Hinged cover of a chip test socket, carrying pusher, latch and release lever. Datum: hinge axis, lid shut; F forward, H up, X from the middle; mm. All shafts Ø1.6; Ø3 E-rings outside the lid's walls hold those of pusher, latch and lever, from X ±15.4, ±13.7 and ±13.2.
- Hinge: base gaps 4.6 wide at X ±10.6; base top at H −0.45. Opens 103°, stopping on base lands 4.8 to 6.1 away. Lid spring's Ø0.4 leg: X 3.1, H 1.15, to F 9.3.
- Pusher: shaft F 21, H 4.7; 27.2 wide, 20 long, rocks ±6°. Ø2.4 springs at F 14.5 and 27.5 end at H 7.7.
- Latch: shaft F 41.2, H 4.4; 16.8 wide, swings 14°. Two Ø2.4 springs at X ±3.6, F 37 stand at H 1.
- Lever: shaft F 43.2, H 13.6; 14.3 wide; rests on stops at H 14.
- Loads: 40 N up at pusher, 21 N down at latch; 50 N on the lever, 6 from its shaft; 50 N on the open front, 49 from the hinge, at room temperature.
- −60 to +150 °C.
- 5,000 a year.

One moulding can hold all four shaft axes parallel, and PPS with 40% glass stands the oven. Side pins form the bores at Ø1.75, so the shafts turn freely.

The pusher hangs in a pocket of 27.6 × 22 mm under a 1.8 mm roof. Two ears at the front carry latch and lever. They step inward above the latch, from 17.4 to 15.6 mm apart, to guide the narrower lever, and two pegs form its stops. Bosses round the latch springs also end the latch's swing.

The open lid is the hard case: 50 × 49 / 5.4 = 450 N on the hinge, 225 N per knuckle. Each is 4.4 mm wide with 1.3 mm of resin round the bore, or 20 MPa on average. Heels on the knuckles meet the base's lands.

Pulled up against its pegs, the lever loads them with 50 × 6 / 3.45 = 87 N. Each peg, 1.8 mm wide and 2.2 mm high, takes half of that 1.2 mm from the ear and bends at 36 MPa, well within the resin's strength.

Thick corners are cored from above, and slots lighten the ears, leaving a sleeve round the lever's shaft.

The model, in build123d:

```python
"""Lid, shut. Y runs rearward from the pusher's shaft, Z up from the hinge axis: F is 21 - y, H is z."""

from math import cos, radians, sin, tan
from build123d import *

DRAFT = 0.6
CORNER_R = 0.5
BORE_D = 1.75
WIDTH = 34
HINGE_Y = 21
KNUCKLE_R = 2.2
KNUCKLE_FROM = 8.4
KNUCKLE_TO = 12.8
KNUCKLE_X, KNUCKLE_W = (KNUCKLE_FROM + KNUCKLE_TO) / 2, KNUCKLE_TO - KNUCKLE_FROM
OPEN = 103  # degrees
HEEL = [Vector(reach, 0).rotate(Axis.Z, OPEN / 2) for reach in (4.8, 6.1)]
LID_FRONT, LID_REAR, LID_H, WALL = -18.4, 17.6, 8.7, 1.8
POCKET = (27.6, 22)
NOTCH_W, NOTCH_Y = 7.5, 13.7
HEEL_H = 1.5
BAY_W = 17.4
BAY_REAR, REST_W = -12.6, 12
LID_CORES = [(12.8, -14.4, 4.8, 3.2), (7.4, 14.3, 3.6, 3), (13.6, 14.3, 3.2, 3)]  # x, y, width, length
RING_SEAT_X, RING_SEAT_W = 15.2, 4.6
LATCH_AT, LEVER_AT = (-20.2, 4.4), (-22.2, 13.6)
PUSHER_AT = (0, 4.7)
EAR_X, EAR_H, EAR_BACK, EAR_LEAN = 13.5, 17, -16.8, 2
EAR_TIP = (-24.8, EAR_H)
EAR_ROUNDS = {(-18.1, EAR_H): 1.5, (-24.6, 10): 12, (-22.4, 2.8): 2.3}  # crest, brow and nose from the side, with radii
EAR_GAP, EAR_STEP_Z, SLEEVE_R = 15.6, 11.8, 1.7
PEG_X, PEG_Y, PEG_W, PEG_H = 6.1, -19.6, 1.8, 2.2  # the lever's finger rests on these
EAR_SLOT_X, EAR_SLOT_W, EAR_SLOT_Z, EAR_SLOT_FLOOR = 10.7, 2, (6.2, 16), -21.3
LATCH_SWING = 14
LEG_BACK = -0.1
ARM_END = 6.5
ARM_FOOT = 1.5
WIRE_D, COIL_R, COIL_PITCH, COILS = 0.4, 1.15, 0.43, 14
LEG_GROOVE_W = 1
WRAP = COILS * 360 + 180 - OPEN
COIL_L = COIL_PITCH * WRAP / 360
SPRING_X = 3.6
SPRING_Y = -16
WELL_D, WELL_Z, WELL_BOSS = 2.7, 1, 4.3
SEAT_Y = 6.5
ROOF_SEAT = 7.7
SIDES = (-1, 1)


def strip(width, y0, y1, x=0, mode=Mode.ADD):
    """Sketches a rectangle from y0 to y1, in the middle or as a pair at +-x."""
    with Locations(*{(s * x, (y0 + y1) / 2) for s in SIDES}):
        Rectangle(width, y1 - y0, mode=mode)


def bores(*centres):
    """Cuts shaft bores along x."""
    with Locations(*[(0, *centre) for centre in centres]):
        Cylinder(BORE_D / 2, 2 * WIDTH, rotation=(0, 90, 0), mode=Mode.SUBTRACT)


def nearest(point):
    """The corner of the open sketch that lies nearest to a point."""
    return vertices().sort_by_distance((*point, 0))[0]


def ear_outline():
    """An ear from the side."""
    with BuildSketch(Plane.YZ) as outline:
        crest, brow, nose = EAR_ROUNDS
        Polygon((LID_FRONT, 0), (EAR_BACK, 0), (EAR_BACK, LID_H), crest, EAR_TIP, brow, nose, align=None)
        for corner, radius in EAR_ROUNDS.items():
            fillet(nearest(corner), radius)
    return outline.sketch


def ear_section():
    """The right ear from the front. It steps in above the latch, to guide the narrower lever."""
    slope = tan(radians(DRAFT))
    with BuildSketch(Plane.XZ) as outline:
        Polygon((BAY_W / 2, 0), (EAR_X, 0), (EAR_X - EAR_H * tan(radians(EAR_LEAN)), EAR_H),
                (EAR_GAP / 2 + (EAR_H - EAR_STEP_Z) * slope, EAR_H), (EAR_GAP / 2, EAR_STEP_Z),
                (BAY_W / 2 - EAR_STEP_Z * slope, EAR_STEP_Z), align=None)
    return outline.sketch


def lid_ear():
    """The right one of the two slotted ears that carry latch and lever."""
    with BuildPart() as ear:
        extrude(ear_outline(), EAR_X)
        extrude(ear_section(), WIDTH, mode=Mode.INTERSECT)
        add(ear_slot(), mode=Mode.SUBTRACT)
        with Locations((PEG_X, PEG_Y, EAR_STEP_Z)):
            Box(BAY_W / 2 - PEG_X, PEG_W, PEG_H, align=Align.MIN)
    return ear.part


def ear_slot():
    """The slot in the right ear's front face, which leaves a sleeve round the lever's shaft."""
    with BuildPart() as slot:
        with BuildSketch(Plane.XZ.offset(-EAR_SLOT_FLOOR)), Locations((EAR_SLOT_X, sum(EAR_SLOT_Z) / 2)):
            Rectangle(EAR_SLOT_W, EAR_SLOT_Z[1] - EAR_SLOT_Z[0])
        extrude(amount=LID_H, taper=-DRAFT)
        with BuildSketch(Plane.YZ), Locations(LEVER_AT):
            Circle(SLEEVE_R)
            Rectangle(SLEEVE_R, 2 * SLEEVE_R, align=(Align.MIN, Align.CENTER))
        extrude(amount=EAR_X, mode=Mode.SUBTRACT)
    return slot.part


def lid_knuckle():
    """The right hinge knuckle; its heel is the stop of the open lid."""
    with BuildPart() as knuckle:
        with BuildSketch(Plane.YZ), Locations((HINGE_Y, 0)):
            root = LID_REAR - CORNER_R - HINGE_Y
            Circle(KNUCKLE_R)
            Polygon((root, 0), (KNUCKLE_R, 0), *HEEL, (HEEL[1].X - HEEL_H * tan(radians(DRAFT)), HEEL[1].Y + HEEL_H), (root, LID_H), align=None)
            fillet(nearest((HINGE_Y - KNUCKLE_R, 0)), CORNER_R)
        extrude(amount=WIDTH / 2)
        with BuildSketch(), Locations((KNUCKLE_X, 0)):
            strip(KNUCKLE_W, 0, WIDTH)
        extrude(amount=LID_H, both=True, taper=DRAFT, mode=Mode.INTERSECT)
    return knuckle.part


swing = radians(LATCH_SWING)
stop_z = LATCH_AT[1] + ARM_FOOT * cos(swing) - ARM_END * sin(swing)
with BuildPart() as lid:
    with BuildSketch():
        strip(WIDTH, LID_FRONT, LID_REAR)
        fillet(vertices(), CORNER_R)
    extrude(amount=LID_H, taper=DRAFT)
    # From below: the pusher's pocket, and the seats of its springs and of the torsion spring's leg
    with BuildSketch():
        RectangleRounded(*POCKET, CORNER_R)
    extrude(amount=LID_H - WALL, taper=DRAFT, mode=Mode.SUBTRACT)
    with GridLocations(0, 2 * SEAT_Y, 1, 2):
        Hole(WELL_D / 2, ROOF_SEAT)
    with BuildSketch(), Locations((COIL_L / 2, 0)):
        strip(LEG_GROOVE_W, 0, LID_REAR)
    extrude(amount=COIL_R + WIRE_D / 2, mode=Mode.SUBTRACT)
    # From above: spring notch, latch bay and ring seats
    with BuildSketch():
        strip(NOTCH_W, NOTCH_Y, HINGE_Y)
    with BuildSketch(Plane.XY.offset(WALL)):
        strip(BAY_W, -WIDTH, BAY_REAR)
        strip(RING_SEAT_W, -RING_SEAT_W / 2, RING_SEAT_W / 2, RING_SEAT_X + RING_SEAT_W / 2)
        fillet(vertices(), CORNER_R)
    extrude(amount=LID_H, taper=-DRAFT, mode=Mode.SUBTRACT)
    # The bay's floor is open beside the ears, whose inner faces draw downward
    with BuildSketch():
        strip(2 * EAR_SLOT_X, -WIDTH, EAR_BACK)
    extrude(amount=LID_H, mode=Mode.SUBTRACT)
    for feature in (lid_ear(), lid_knuckle()):
        add(feature)
        mirror(feature, about=Plane.YZ)
    # Cores in the thick corners leave a rib in line with each knuckle
    for x, y, width, length in LID_CORES:
        with BuildSketch(Plane.XY.offset(WALL)), Locations((-x, y), (x, y)):
            RectangleRounded(width, length, CORNER_R)
        extrude(amount=LID_H, taper=-DRAFT, mode=Mode.SUBTRACT)
    # The latch rests against a ledge; the tops of its spring wells end its swing
    with BuildSketch():
        strip(REST_W, LATCH_AT[0] + LEG_BACK, BAY_REAR)
    extrude(amount=WALL, taper=DRAFT)
    with BuildSketch(Plane.XY.offset(WALL)):
        strip(WELL_BOSS, SPRING_Y - WELL_BOSS / 2, BAY_REAR + WELL_D / 2, SPRING_X)
        fillet(vertices(), 2 * CORNER_R)
    extrude(amount=stop_z - WALL, taper=DRAFT)
    with BuildSketch(Plane.XY.offset(WELL_Z)), Locations(*[(s * SPRING_X, SPRING_Y) for s in SIDES]):
        Circle(WELL_D / 2)
    extrude(amount=LID_H, taper=-DRAFT, mode=Mode.SUBTRACT)
    bores((HINGE_Y, 0), PUSHER_AT, LATCH_AT, LEVER_AT)

result = lid.part
```
